- Job: tie two uprights of a robot's frame together, so that it doesn't rack sideways.
- The uprights' inner faces are 270 mm apart and parallel. Each is 20 mm wide and 40 mm deep.
- Each upright offers two 6.6 mm holes per joint, one above the other, 26 mm apart, on its centre line. The screw heads bear on a 6 mm wall.
- Two members are fitted, 580 mm apart in height. A 120 N side push high on the robot bends each joint with up to 25 N m.
- Room: it must stay within the uprights' 40 mm depth, as a screen lies in front and a tray of electronics behind.
- 200 a year, dry indoor use.

Racking loads the member as a beam bent in the uprights' plane, so its tall side should be vertical. I saw it to 270 mm from a 20 × 40 mm extrusion in 6063-T6 and stand the 40 mm side upright; its 20 mm depth stays well within the room.

The extrusion has two open ports, 26 mm apart, at the core size of M6. Tapping them 14 mm deep at both ends gives the whole joint, with no brackets or welding. The screws pull the sawn end flat against the upright, and that flat seat resists the turning.

At the tapped end the section modulus is about 4,500 mm³, so 25 N m makes 25,000 / 4,500 = 5.6 MPa. A smaller bar would be strong enough, but it would not offer two screws so far apart.

The part in FreeCAD (millimetres):

```python
"""Cross member, drawn standing on one sawn end: its length runs along z, and the 40 mm side, which is vertical in the robot, along y."""

import FreeCAD as App
import Part
from FreeCAD import Vector

PITCH = {2: 0.4, 2.5: 0.45, 3: 0.5, 4: 0.7, 5: 0.8, 6: 1.0}  # ISO metric coarse
END_TAP = 14
BAR_W, BAR_D, BAR_R, BAR_WALL, PORT_Y, PORT_BOSS = 20, 40, 3, 6, 13, 10
UPRIGHT_X = 145
CROSS_L = 2 * UPRIGHT_X - BAR_W
BOTH = (1, -1)


def rounded_bar(w, d, r):
    """Bar of the full length, centred on z, with its long edges rounded."""
    bar = Part.makeBox(w, d, CROSS_L, Vector(-w / 2, -d / 2, 0))
    return bar.makeFillet(r, [e for e in bar.Edges if e.BoundBox.ZLength > CROSS_L / 2])


def bore(side, d, z, depth):
    """Cylinder on a screw port, its seam turned towards the slot."""
    centre = Vector(0, side * PORT_Y, z)
    cylinder = Part.makeCylinder(d / 2, depth)
    cylinder.Placement = App.Placement(centre, App.Rotation(Vector(0, 0, 1), -90 * side))
    return cylinder


def bar_section():
    """20 x 40 extrusion with two open screw ports at the core size of M6."""
    section = rounded_bar(BAR_W, BAR_D, BAR_R)
    section = section.cut(rounded_bar(BAR_W - 2 * BAR_WALL, 2 * PORT_Y - PORT_BOSS, 2))
    for s in BOTH:
        section = section.cut(bore(s, 6 - PITCH[6], 0, CROSS_L))
    return section.cut(Part.makeBox(2.4, 2 * PORT_Y, CROSS_L, Vector(-1.2, -PORT_Y, 0)))


member = bar_section()
for z in (0, CROSS_L - END_TAP):
    for s in BOTH:
        member = member.cut(bore(s, 6, z, END_TAP))

result = member
Part.show(result)
```
